This bracket holds a gear motor over a shaft that it drives through spur gears. Datum: motor face y 0, motor body towards +y, housing pads z 0, motor axis x 0.
- Motor: axis at z 58; 32 mm pilot, 4 mm high; four M5 on a 44 mm circle at 45°; gear head 56 mm diameter; 1.3 kg.
- Housing: M5 at x ±38, y 18 and 31.
- Driven shaft: 12 mm diameter, x 0, z 8, running along y beneath the motor; it must pass freely.
- Gears: their hubs begin 7 mm in front of the motor face.
- Gear centres must hold within 0.15 mm, housing errors included.
- Reaction: 2 N m and 80 N at the teeth.
- 100 a year.

The loads are small; what matters is the height of the motor's axis. A bent plate is cheap at 100 a year, but bending alone can't hold 0.15 mm. So I laser cut and bend 5 mm 5052, then mill 1 mm off the soles and bore the 32 mm pilot in the same set-up.

The upright stands in front of the motor and leaves 2 mm to the gear hubs. It is rounded to 30 mm radius round the motor's axis and splits into two legs. The arch between them reaches z 26, well over the shaft's top at z 14.

Two feet, 22 mm wide and 38 mm long, turn back under the gear head. The 7 mm inside bend radius suits this alloy and thickness, and the screws stand clear of it.

CAD program (CadQuery, mm):

```python
"""Motor bracket. The motor's face is y = 0, the feet stand on z = 0."""

import math
import cadquery as cq

CLEAR = {2.5: 2.9, 3: 3.4, 4: 4.5, 5: 5.5, 6: 6.6}  # ISO 273 medium
WHEEL_D = 80
AXLE_Z = WHEEL_D / 2
WORM_MODULE, WORM_TEETH, WORM_PITCH_D = 1.25, 40, 26
WORM_CENTRES = (WORM_MODULE * WORM_TEETH + WORM_PITCH_D) / 2
WORM_Z = AXLE_Z + WORM_CENTRES
SPUR_MODULE = 1
SPUR_TEETH = 50
MOTOR_Z = WORM_Z + SPUR_MODULE * SPUR_TEETH
MOTOR_BOSS_D = 32
MOTOR_PCD = 44
MOTOR_SCREWS = [(s * MOTOR_PCD / math.sqrt(8), t * MOTOR_PCD / math.sqrt(8)) for s in (-1, 1) for t in (-1, 1)]
BRACKET_T, BRACKET_SKIM, BRACKET_BEND_R, BRACKET_Z, BRACKET_TOP_R = 5, 1, 7, 70, 30
BRACKET_SOLE, BRACKET_AXIS = BRACKET_T - BRACKET_SKIM, MOTOR_Z - BRACKET_Z  # the feet's thickness, and the motor's height over the soles
BRACKET_LEG, BRACKET_FOOT, BRACKET_NOTCH, BRACKET_KNEE = (24, 46), 38, 26, 20  # legs from x to x; lengths from the upright's face and heights from the feet
BRACKET_SCREWS = [(s * 38, y) for s in (-1, 1) for y in (18, 31)]


def bracket_upright(low, pilot=MOTOR_BOSS_D):
    """The motor bracket's upright, seen from the gear's side, down to the height low; the soles are 0."""
    axis = BRACKET_AXIS
    inner, outer = BRACKET_LEG
    return (
        cq.Workplane("XZ")
        .moveTo(-BRACKET_TOP_R, axis)
        .lineTo(-outer, BRACKET_KNEE)
        .lineTo(-outer, low)
        .lineTo(-inner, low)
        .lineTo(-inner, BRACKET_KNEE)
        .threePointArc((0, BRACKET_NOTCH), (inner, BRACKET_KNEE))
        .lineTo(inner, low)
        .lineTo(outer, low)
        .lineTo(outer, BRACKET_KNEE)
        .lineTo(BRACKET_TOP_R, axis)
        .threePointArc((0, axis + BRACKET_TOP_R), (-BRACKET_TOP_R, axis))
        .close()
        .pushPoints([(0, axis)])
        .circle(pilot / 2)
        .pushPoints([(x, axis + z) for x, z in MOTOR_SCREWS])
        .circle(CLEAR[5] / 2)
        .extrude(BRACKET_T)
    )


outer = BRACKET_BEND_R + BRACKET_T
bend_z = outer - BRACKET_SKIM
diagonal = math.sqrt(0.5)

bracket = bracket_upright(bend_z)
for x in (BRACKET_LEG[0], -BRACKET_LEG[1]):
    foot = (
        cq.Workplane("YZ", origin=(x, 0, 0))
        .moveTo(-BRACKET_T, bend_z)
        .threePointArc(
            (BRACKET_BEND_R - outer * diagonal, bend_z - outer * diagonal),
            (BRACKET_BEND_R, -BRACKET_SKIM),
        )
        .lineTo(BRACKET_FOOT, -BRACKET_SKIM)
        .lineTo(BRACKET_FOOT, BRACKET_SOLE)
        .lineTo(BRACKET_BEND_R, BRACKET_SOLE)
        .threePointArc(
            (BRACKET_BEND_R * (1 - diagonal), bend_z - BRACKET_BEND_R * diagonal),
            (0, bend_z),
        )
        .close()
        .extrude(BRACKET_LEG[1] - BRACKET_LEG[0])
    )
    bracket = bracket.union(foot)

# the milled soles
bracket = bracket.cut(cq.Workplane("XY").rect(200, 200).extrude(-2 * BRACKET_SKIM))
bracket = bracket.cut(cq.Workplane("XY").pushPoints(BRACKET_SCREWS).circle(CLEAR[5] / 2).extrude(BRACKET_SOLE))

result = bracket
```
